This hollow shaft turns the input of a strain-wave gear in a robot joint, and a slow 40 mm tube runs through it. With z = 0 at the front bearing's inner face and the gear at positive z, it carries: a 50 x 7 mm bearing from 0 to 7; a lip seal from 7.5 to 11.5; the gear's 48 mm wave generator from 15 to 32, kept by a circlip; a magnet rotor of 54 mm bore from -5 to -33; a second 50 x 7 mm bearing from -38 to -45; a 49 mm brake hub from -52 to -57; and a 48 mm encoder hub beyond, driven by a 2 mm pin. A seal 44 mm outside sits in its nose, against the tube. Peak torque is 7.2 Nm at about 2100 rpm. Make 600 a year.

The inner tube and the 50 mm bearings leave a thin ring, so I take 42CrMo4, turned from heat-treated tube with a 42 mm bore. That clears the slow tube by 1 mm all round. Torque is no problem: at the flats, where the wall is 2 mm, 7.2 Nm gives about 1 MPa.

The diameters step down from the middle, so everything goes on from its own end. The magnet rotor slides on and is bonded; the bearings, on seats 0.01 mm over size, and the wave generator and both hubs, on seats 0.03 mm over, are light press fits. A 58 mm collar locates the rotor. The bearing seats are 50.01 mm and are ground in one set-up with the wave generator's seat, because runout there would load the gear. The seal's track is hardened.

Two flats, 46 mm across, drive wave generator and brake hub without keyways, which this wall has no depth for. The nose stands 5.5 mm past the circlip groove and is bored to 44 mm for the inner seal. At the tail a slot 3.5 mm deep takes the encoder hub's pin.

The part in CadQuery (millimetres):

```python
"""Rotor shaft 40. The brief's z = 0, the front bearing's inner face, is at z = -98 here; the gear is toward positive z in both."""

import math
import cadquery as cq

SLIP = 0.04
PRESS = 0.03
BOND = 0.06
CLOSE = 0.02
LEAD = 0.5
PLATE_T = 13
PILOT = 2
TUBE_SEAL, DISC_HUB = (2, 3.5, 0.1), 5  # section and grip of the seal between rotor and output tube; length of the brake disc's hub
HUB_KEY_D, KEY_SLOT = 2, 3.5  # the pin in the encoder hub, and the depth of its slot in the rotor shaft's end

shaft_d, shaft_bore = 50, 42  # journal, bore
tube_d = 40
circlip_d, circlip_t = 45.5, 1.75  # DIN 471: groove, thickness
flats_d = shaft_d - 4  # across the two flats that drive the wave generator and the brake disc

# z runs toward the output, from the housing's face.
z_front = -83
z_spline = z_front + 17
z_groove = z_spline + circlip_t + 0.1
z_nose = z_groove + TUBE_SEAL[1] + 2
z_motor = z_front - PLATE_T
z_stack = z_motor - (42 - 28) / 2
z_rear = z_motor - 42
z_brake = z_rear - 12
z_disc = z_brake - DISC_HUB
z_end = -162.5

r, bore = shaft_d / 2, shaft_bore / 2
front, rear = z_motor - PILOT, z_rear + PILOT

# The ground seats of wave generator, front bearing with its seal, and rear bearing
wave = (shaft_d - 2 + PRESS) / 2
journal = (shaft_d + 0.01) / 2

hub, tail = r - 0.5 + PRESS / 2, r - 1 + PRESS / 2
seal, floor = tube_d / 2 + TUBE_SEAL[0], z_nose - TUBE_SEAL[1] - 0.5
rotor = r + 2 - BOND / 2

# (radius, z)
profile = [
    (bore, floor),
    (seal, floor),
    (seal, z_nose - 0.3),
    (seal + 0.3, z_nose),
    (wave - LEAD, z_nose),
    (wave, z_nose - LEAD),
    (wave, z_front),
    (journal - LEAD, z_front),
    (journal, z_front - LEAD),
    (journal, front),
    (r + 2, front),
    (r + 2, front - 1),
    (r + 4, front - 1),
    (r + 4, z_stack),
    (rotor, z_stack),
    (rotor, rear + 0.3),
    (rotor - 0.3, rear),
    (journal, rear),
    (journal, z_brake + 0.25),
    (journal - 0.25, z_brake),
    (hub, z_brake),
    (hub, z_disc + 0.3),
    (hub - 0.3, z_disc),
    (tail, z_disc),
    (tail, z_end + LEAD),
    (tail - LEAD, z_end),
    (bore + LEAD, z_end),
    (bore, z_end + LEAD),
]
shaft = cq.Workplane("XZ").polyline(profile).close().revolve(360, (0, 0), (0, 1))

circlip_groove = (
    cq.Workplane("XY", origin=(0, 0, z_spline))
    .circle(shaft_d / 2)
    .circle(circlip_d / 2)
    .extrude(z_groove - z_spline)
)
shaft = shaft.cut(circlip_groove)


def flats(z0, z1):
    """The two flats of a rotor shaft."""
    across = flats_d - SLIP
    return (
        cq.Workplane("XY", origin=(0, 0, z0))
        .pushPoints([(0, side * (across / 2 + 1)) for side in (-1, 1)])
        .rect(math.sqrt(shaft_d**2 - flats_d**2), 2)
        .extrude(z1 - z0)
    )


shaft = shaft.cut(flats(z_front, z_nose)).cut(flats(z_end, z_brake))

key_slot = (
    cq.Workplane("XY", origin=(-(bore + r) / 2, 0, z_end))
    .rect(r - bore + 2, HUB_KEY_D + CLOSE)
    .extrude(KEY_SLOT)
)
result = shaft.cut(key_slot)
```
